A drag chain 50 mm wide and 34 mm high lies along the inside of a palletizer's arm and rolls out as the slide moves; it needs support from below and from both sides while the arm slews. From the chain's fixed end, the lying run grows to 675 mm before the chain curls up, and cross members block the way at 797 mm. The chain's middle is 29 mm from the face of a steel tube to which the support can be fixed. A wrist gearbox passes 10 mm below the chain and its motor 34 mm from the chain's middle, and the chain's foot has two M4 threads, 24 mm apart, 20 mm from its end.

The space decides this one. With a gearbox passing 10 mm below, the floor must be thin, so I fold a U from 2 mm DC01 sheet. It leaves 8 mm under the floor, and low button-head screws hold the chain's foot from below through two 4.5 mm holes.

Outside, the U is 58 mm wide. One flank lies flat against the tube and is welded to it; the other stays 5 mm clear of the passing motor. Inside there are 54 mm, 2 mm to each side of the chain.

The flanks rise 28 mm above the floor, most of the chain's 34 mm, and keep it from sliding off when the arm swings. The tray is 738 mm long: it carries the whole lying run and about 65 mm of the start of the curl, and ends short of the cross members. Laser cutting and two bends make it.

CAD program (CadQuery, mm):

```python
"""Chain tray. x = 0 is its rear end, 2 mm ahead of the chain's fixed end, and z = 0 is the face that the chain lies on."""

import cadquery as cq


def row(pitch, count):
    return [(k - (count - 1) / 2) * pitch for k in range(count)]


CLEAR = {3: 3.4, 4: 4.5, 5: 5.5, 6: 6.6, 8: 9, 10: 11, 12: 13.5, 20: 22}
ARM_W = 306
HOOD_T = 1.5
HOOD_GAP = 3
INSIDE_Y = ARM_W / 2 - HOOD_T
FRAME_Y = INSIDE_Y - HOOD_GAP
WEB_T = 5
BEAM_W = 50
BEAM_Y = FRAME_Y - WEB_T - BEAM_W / 2
BEAM_IN = BEAM_Y - BEAM_W / 2
CLIP_L = 40
TRAY_T = 2
TRAY_W = 58
TRAY_H = 30
TRAY_X = (1162, 1900)
LOOP_X = 1460
LOOP_Y = BEAM_IN - TRAY_W / 2
LOOP_FIXED = 300
LOOP_SCREWS = [(LOOP_X - LOOP_FIXED + CLIP_L / 2, LOOP_Y + y) for y in row(24, 2)]


def trough(width, height, z, r):
    """A bar as long as the tray, from z upwards, with its lower long edges rounded."""
    return (
        cq.Workplane("XY", origin=(0, 0, z))
        .box(TRAY_X[1] - TRAY_X[0], width, height, centered=(False, True, False))
        .edges("|X and <Z")
        .fillet(r)
    )


tray = (
    trough(TRAY_W, TRAY_H, -TRAY_T, 2 * TRAY_T)
    .cut(trough(TRAY_W - 2 * TRAY_T, TRAY_H, 0, TRAY_T))
    .copyWorkplane(cq.Workplane("XY"))
    .pushPoints([(x - TRAY_X[0], y - LOOP_Y) for x, y in LOOP_SCREWS])
    .hole(CLEAR[4])
)

result = tray
```
